In a gripper's 32 mm air cylinder this part turns up to 8 bar and a spring's push, 757 N together, into thrust on two 9.96 mm rods, which are drawn together through it by an M4 stud and guided in their own bearings. Anaerobic compound on the stud and in both seats locks the rods and seals the stud's hole. Taking the rear rod's inner end as datum, the front rod's end lies 4 mm ahead and the last coil of the 26 mm spring 7 mm ahead, and the part may reach from 16 mm behind to 22 mm ahead. It carries a double-acting seal for a 32 mm bore and a 24 mm groove, 3 mm wide, and 600 are needed a year.

The rods have their own bearings, so the piston needn't touch the cylinder. At 31.8 mm it keeps 0.1 mm clear all round, and only the seal runs. That allows light 6061-T6, turned from bar in two chuckings.

Each rod sits 3 mm deep in a 9.98 mm seat, which centres it, with 4 mm of metal between the two ends. A 4.5 mm hole lets the stud through, and the compound keeps air from passing along it. The thrust of 757 N on the seat's ring, about 52 mm² inside the rod's edge breaks, is 15 MPa. The stud's pull comes on top: with 4 kN, about as much as an M4 of class 8.8 takes, the ring bears at most about 91 MPa, still well within the aluminium's yield strength of some 275 MPa.

The seal's groove is 3.25 mm wide and lies in the middle of the 10 mm hub. In front of the hub a cup, 27 mm wide and 6 mm deep, holds the spring central and leaves a 2.4 mm rim. The whole piston is 16 mm long.

CAD program (CadQuery, mm):

```python
"""Piston. z = 0 is its rear face, 3 mm behind the rear rod's inner end, and z points ahead."""

import cadquery as cq

BREAK = 0.3
LEAD = 0.5  # lead-in of bores and spigots
RUN = 0.04  # running fits, taken off the shaft
M4_CLEAR = 4.5
BORE_D = 32
SPRING_SEAT_D = 27
ROD_BORE = 10
ROD_D = ROD_BORE - RUN
PISTON_D, PISTON_L, PISTON_HUB, PISTON_SEAT = 31.8, 16, 10, 3
ROD_SEAT_D = ROD_D + 0.02
PISTON_GROOVE_D = 24
PISTON_GROOVE_W = 3.25


groove = (
    cq.Workplane("XY")
    .workplane(offset=(PISTON_HUB - PISTON_GROOVE_W) / 2)
    .circle(BORE_D / 2)
    .circle(PISTON_GROOVE_D / 2)
    .extrude(PISTON_GROOVE_W)
)

piston = (
    cq.Workplane("XY")
    .circle(PISTON_D / 2)
    .extrude(PISTON_L)
    .edges("%CIRCLE")
    .chamfer(LEAD)
    .cut(groove)
)

# spring seat and screw hole
piston = (
    piston.faces(">Z")
    .workplane()
    .hole(SPRING_SEAT_D, PISTON_L - PISTON_HUB)
    .faces(">Z")
    .edges(cq.selectors.RadiusNthSelector(0))
    .chamfer(LEAD)
    .faces(">Z")
    .workplane()
    .hole(M4_CLEAR)
)

# rod seats in both sides of the hub, with their mouths chamfered
piston = (
    piston.faces("<Z")
    .workplane()
    .hole(ROD_SEAT_D, PISTON_SEAT)
    .faces(">Z")
    .workplane(offset=PISTON_HUB - PISTON_L)
    .hole(ROD_SEAT_D, PISTON_SEAT)
    .edges(cq.selectors.RadiusNthSelector(1))
    .edges("<Z or >Z")
    .chamfer(BREAK)
)

result = piston
```
